The core is the fixed pole of a valve magnet. It closes the top of a vacuum tube and holds the removable coil. Heights are from the tube's top end.

- Tube: 20 mm inside, 21.45 outside, 0.725 wall. The joint must be helium tight and can be reached only from outside.
- A plunger rises 4 mm in the tube. Its tip is a cone at 40° to the axis, ending in a 12 mm flat that stands at 1.5 when open. The poles must then be 0.3 mm apart.
- From the tip a plastic sleeve, 6.94 mm across, reaches 14.3 mm further. It needs a bearing, and a stop for a blow of about 1.5 kN.
- Coil: 21.8 mm bore up to 12, then an iron plate with an 18 mm hole; the coil's top is at 18.
- A clip 1 mm thick, for a 13 mm neck, lies on the coil and takes 45 N upwards.
- Vacuum below, air above; 3,000 a year.

The core has to carry flux, bear the vacuum uncoated and be welded, which points to magnetic stainless 430. It is turned from annealed bar, with the cone and the sleeve's bore in one chucking, so that the bearing is true to the pole.

The conical pole matches the plunger. Across a 4.3 mm axial gap the faces are only 4.3 × sin 40° = 2.8 mm apart, which helps the first pull. The 7 mm bore is 14 mm deep, and the sleeve stands out 14.3, so its floor stops the plunger with the poles 0.3 mm apart.

A 19.97 mm spigot enters the tube by only 2.1 mm. The weld is outside, so gas caught along the spigot has a short way out. The shoulder above it sits on the tube's end.

A second shoulder at 11.85 takes the coil when it is pressed down. The coil is then 0.15 mm low, which centres the 1 mm clip in its 1.3 mm groove. Chamfers on the groove lead the clip in. The head above it is 1.7 mm high, with two flats 17 mm apart.

CAD program (build123d, mm):

```python
"""Core. z = 0 is the rim of the pole face."""

from math import radians, tan
from build123d import *

EDGE = 0.3  # broken edges
STROKE = 4
FIT = 0.03
TUBE_OD = 21.5
TUBE_ID = 20
TUBE_PLAY = 0.05
TUBE_TOP_Z = 119.5
PLUNGER_Z = 83.5
PLUNGER_L = 33.5
CONE_D, CONE_TIP_D, CONE_ANGLE = 18.6, 12, 40  # conical pole faces
STOP_D = 7
STOP_REACH = 14
STOP_GAP = 0.3  # between the poles when open; the blow shortens the sleeve by 0.25 at most
SLIP = 0.1  # play of the coil's iron plate on the core
CORE_D, CORE_FLATS, HEAD_T = 18, 17, 1.7
GROOVE_D, GROOVE_W, GROOVE_EDGE = 13, 1.3, 0.2
CASE_TOP_Z = 137.5
PLATE_T = 0.5
SKIN = 1.5  # resin under and over the iron
YOKE_T = 4
CLIP_T = 1
CONE_H = (CONE_D - CONE_TIP_D) / 2 / tan(radians(CONE_ANGLE))
POLE_Z = PLUNGER_Z + PLUNGER_L + STROKE + STOP_GAP - CONE_H
GROOVE_Z = CASE_TOP_Z + CLIP_T - GROOVE_W
CORE_TOP_Z = CASE_TOP_Z + CLIP_T + HEAD_T
PLATE_Z = CASE_TOP_Z - PLATE_T
YOKE_TOP_Z = PLATE_Z - SKIN
FLUX_Z = YOKE_TOP_Z - YOKE_T
COIL_STOP_Z = FLUX_Z - (GROOVE_W - CLIP_T) / 2  # pressed down onto this shoulder of the core, the coil holds the clip level with its groove
STANDING = (Align.CENTER, Align.CENTER, Align.MIN)


def section(points):
    """Half section of a round piece, from (diameter, height) points; a third number rounds that corner."""
    with BuildSketch(Plane.XZ) as sketch:
        Polygon(*[(d / 2, z) for d, z, *_ in points], align=None)
        for d, z, radius in [point for point in points if len(point) == 3]:
            fillet(sketch.vertices().sort_by_distance((d / 2, z))[0], radius)
    return sketch.sketch.face()


d, spigot, body, floor = CORE_D - SLIP, TUBE_ID - FIT, TUBE_OD - TUBE_PLAY, CONE_H + STOP_REACH
shoulder, neck, groove, top = (z - POLE_Z for z in (TUBE_TOP_Z, COIL_STOP_Z, GROOVE_Z, CORE_TOP_Z))
with BuildPart() as core:
    revolve(section([(0, floor), (STOP_D, floor), (STOP_D, CONE_H + EDGE), (STOP_D + 2 * EDGE, CONE_H), (CONE_TIP_D, CONE_H), (CONE_D, 0),
                     (spigot, 0), (spigot, shoulder), (body, shoulder), (body, neck - EDGE), (body - 2 * EDGE, neck), (d, neck),
                     (d, groove - GROOVE_EDGE), (d - 2 * GROOVE_EDGE, groove), (GROOVE_D, groove), (GROOVE_D, groove + GROOVE_W),
                     (d - 2 * GROOVE_EDGE, groove + GROOVE_W), (d, groove + GROOVE_W + GROOVE_EDGE), (d, top - EDGE), (d - 2 * EDGE, top), (0, top)]), Axis.Z)
    with Locations((0, 0, groove + GROOVE_W / 2)), GridLocations(CORE_FLATS + CORE_D, 0, 2, 1):
        Box(CORE_D, CORE_D, top, align=STANDING, mode=Mode.SUBTRACT)

result = core.part
```
